One cap has to serve two kinds of robot wheel, eight to a robot and 4,000 a year. In both it is held by a central M6 countersunk screw in the shaft, and both it and the screw end flush with the wheel's face. That face is 3 mm outside our datum, the cap's seat. The shaft ends 1.2 mm behind the datum.

On the first kind the cap clamps the wheel's hub, which has an 18 mm bore, and turns with it. On the second it clamps a bearing's inner ring, 20 mm bore and 24.4 mm outside, and stands still while the wheel turns round it. There a retaining ring, 28.9 mm inside and 1.14 mm thick, lies on the datum and turns too.

Both wheels have a 32 mm recess round the cap. The caps are wiped, kicked and rubbed by dusty rails.

The second wheel sets the shape, because the cap may touch the inner ring but nothing that turns. Its seat is therefore a 24 mm nose, just inside the ring's 24.4 mm. The nose is 1.8 mm high, which lifts the cap's rim 0.66 mm clear of the retaining ring.

The rim is 31 mm across and 1.2 mm thick. It leaves 0.5 mm all round in the recess, enough to turn freely yet narrow against dust.

A 17.9 mm pilot, 1 mm long, centres the cap in the first wheel's 18 mm bore. In the bearing's 20 mm bore it hangs free, and the countersunk screw does the centring. The pilot stops 0.2 mm short of the shaft, so the clamping force goes through the nose.

The countersink is 13.5 mm across and uses 3.45 of the cap's 4 mm. I turn it from stainless 303 bar and part it off; it needs no coating that rubbing could remove.

The model, in build123d:

```python
"""Hub cap. z runs outward; the datum, the cap's seat, lies at z = 13 (HUB_OUT)."""

import math
from typing import NamedTuple
from build123d import *

WHEEL_OUT = 16
HUB_OUT = 13
AXLE_D = 18
CAP_D = 31
CAP_NOSE_D = 24
CAP_PILOT = 1
X = Vector(1, 0, 0)
Z = Vector(0, 0, 1)
PITCH = {3: 0.5, 4: 0.7, 5: 0.8, 6: 1.0}
CLEARANCE = {3: 3.4, 4: 4.5, 5: 5.5, 6: 6.6}
DRILL_POINT = 0.3  # of the diameter, 118 degrees


def facing(at, way, up=Z):
    """A place whose z points along way, with its y upward where that can be."""
    across = Vector(up).cross(Vector(way))
    return Plane(Vector(at), x_dir=across if across.length > 1e-6 else X, z_dir=Vector(way)).location


def chamfered(points):
    """An outline in which each (u, v, c) has become a chamfer of c."""
    out = []
    for k, p in enumerate(points):
        if len(p) == 2:
            out.append(p)
            continue
        for q in (points[k - 1], points[(k + 1) % len(points)]):
            share = p[2] / math.dist(p[:2], q[:2])
            out.append((p[0] + (q[0] - p[0]) * share, p[1] + (q[1] - p[1]) * share))
    return out


def half_section(points):
    """The sketch of a turned piece: (radius, z) or (radius, z, chamfer)."""
    with BuildSketch(Plane.XZ) as sketch:
        Polygon(*chamfered(points), align=None)
    return sketch.sketch


class Bore(NamedTuple):
    """A hole. kind: plain, tap, ream, or bore (with a flat floor); sink: a countersink's diameter; counterbore: diameter and depth."""
    at: tuple
    along: tuple
    d: float
    depth: float
    kind: str = "plain"
    through: bool = True
    sink: float = 0
    counterbore: tuple = ()
    fine: float = 0

    @property
    def pitch(self):
        return self.fine or PITCH[self.d]

    @property
    def core(self):
        if self.kind == "tap":
            return round(self.d - self.pitch, 1)
        return self.d if self.kind == "plain" else round(self.d - (0.2 if self.d <= 13 else 0.5), 1)

    @property
    def core_depth(self):
        return self.depth + (3 * self.pitch if self.kind == "tap" and not self.through else 0)

    def solid(self):
        r = self.d / 2
        mouth = [(r, -0.5)]
        if self.sink:
            mouth = [(self.sink / 2, -0.5), (self.sink / 2, 0), (r, self.sink / 2 - r)]
        if self.counterbore:
            mouth = [(self.counterbore[0] / 2, -0.5), (self.counterbore[0] / 2, self.counterbore[1]), (r, self.counterbore[1])]
        end = [(r, self.depth + 0.5), (0, self.depth + 0.5)]
        if self.kind == "bore":
            end = [(r, self.depth), (0, self.depth)]
        elif not self.through:
            pilot = [(self.core / 2, self.depth), (self.core / 2, self.core_depth)] if self.kind == "tap" else []
            end = [(r, self.depth), *pilot, (0, self.core_depth + DRILL_POINT * self.core)]
        section = Face(Wire.make_polygon([(u, 0, v) for u, v in ((0, -0.5), *mouth, *end)]))
        return Solid.revolve(section, 360, Axis.Z).moved(facing(self.at, self.along))


def drill(holes):
    add([hole.solid() for hole in holes], mode=Mode.SUBTRACT)


CAP_FOOT, CAP_PILOT_D = HUB_OUT - CAP_PILOT, AXLE_D - 0.1
HUB_CAP = [(0, CAP_FOOT), (CAP_PILOT_D / 2, CAP_FOOT), (CAP_PILOT_D / 2, HUB_OUT), (CAP_NOSE_D / 2, HUB_OUT), (CAP_NOSE_D / 2, HUB_OUT + 1.8), (CAP_D / 2, HUB_OUT + 1.8), (CAP_D / 2, WHEEL_OUT, 0.3), (0, WHEEL_OUT)]
HUB_CAP_HOLE = Bore((0, 0, WHEEL_OUT), (0, 0, -1), CLEARANCE[6], WHEEL_OUT - CAP_FOOT, sink=13.5)

with BuildPart() as cap:
    revolve(half_section(HUB_CAP), Axis.Z)
    drill([HUB_CAP_HOLE])

result = cap.part
```
